The rear ball bearing of a servo motor must slide along its seat as shaft and housing grow apart, but its outer ring must not creep round. The bracket that holds it is die-cast aluminium and reaches about 105 °C, so a bearing straight in it would come loose. Design what goes between them.

Measured from the open end, the bracket's seat is 29.5 H6 and 9.4 mm deep. The bearing's outer ring, 26 mm (0 to -0.009) by 8 mm wide, lies from 0 to 8 and enters from the open end. A wave spring of 40 N fills the rest, down to the seat's floor. The bearing carries 67 N across at up to 6,000 rpm. We need 20,000 a year.

Steel grows as the bearing does, so a C45 ring gains little play when hot. Pressing the ring in narrows its bore, so that is ground afterwards, to 26.002 to 26.011 mm, which leaves 0.002 to 0.020 mm of play when cold.

The outside is 29.56 mm, a press of 0.034 to 0.060 mm. At 105 °C the aluminium grows about 0.026 mm more than the ring, so some press always remains. As it eases, the squeezed bore opens by about 0.007 mm, which makes the play 0.009 to 0.027 mm when hot.

Against creep, a groove 1.4 mm wide runs round the bore at the bearing's mid-width, 4 mm from the open end. It is 0.8 mm deep and takes an O-ring of 1 mm cord, which is squeezed by a fifth and drags on the outer ring while still letting it slide. The wall is 1.8 mm, so about 1 mm stays behind the groove. The ring fills the seat's 9.4 mm. Chamfers of 0.5 mm guide the bearing in at the open end and the ring into its seat at the other. It is turned from tube, then ground.

The part in CadQuery (millimetres):

```python
"""Bearing liner. Steel grows as the bearing does, so the bearing slides with 0.002 to 0.02 of play when cold, and about 0.007 more at 105 °C, where the press eases."""

import cadquery as cq

LEAD_IN = 0.5
REAR_D = 26
REAR_W = 8
REAR_AT = 89
WAVE_H = 1.4
WAVE_AT = REAR_AT + REAR_W
BRACKET_HUB_AT = 89
SLIDING_FIT = 0.01
BUSH_SEAT_D = 29.5
BUSH_FIT = 0.06
BUSH_GROOVE_D = 27.6
BUSH_GROOVE_W = 1.4
BUSH_L, BUSH_RING_AT = WAVE_AT + WAVE_H - BRACKET_HUB_AT, REAR_AT + REAR_W / 2


liner = (
    cq.Workplane("XY")
    .circle((BUSH_SEAT_D + BUSH_FIT) / 2)
    .circle((REAR_D + SLIDING_FIT) / 2)
    .extrude(BUSH_L)
    .faces("<Z")
    .edges(cq.selectors.RadiusNthSelector(0))
    .chamfer(LEAD_IN)
    .faces(">Z")
    .edges(cq.selectors.RadiusNthSelector(-1))
    .chamfer(LEAD_IN)
)
groove = cq.Workplane("XY", origin=(0, 0, BUSH_RING_AT - BRACKET_HUB_AT)).cylinder(BUSH_GROOVE_W, BUSH_GROOVE_D / 2)

result = liner.cut(groove)
```
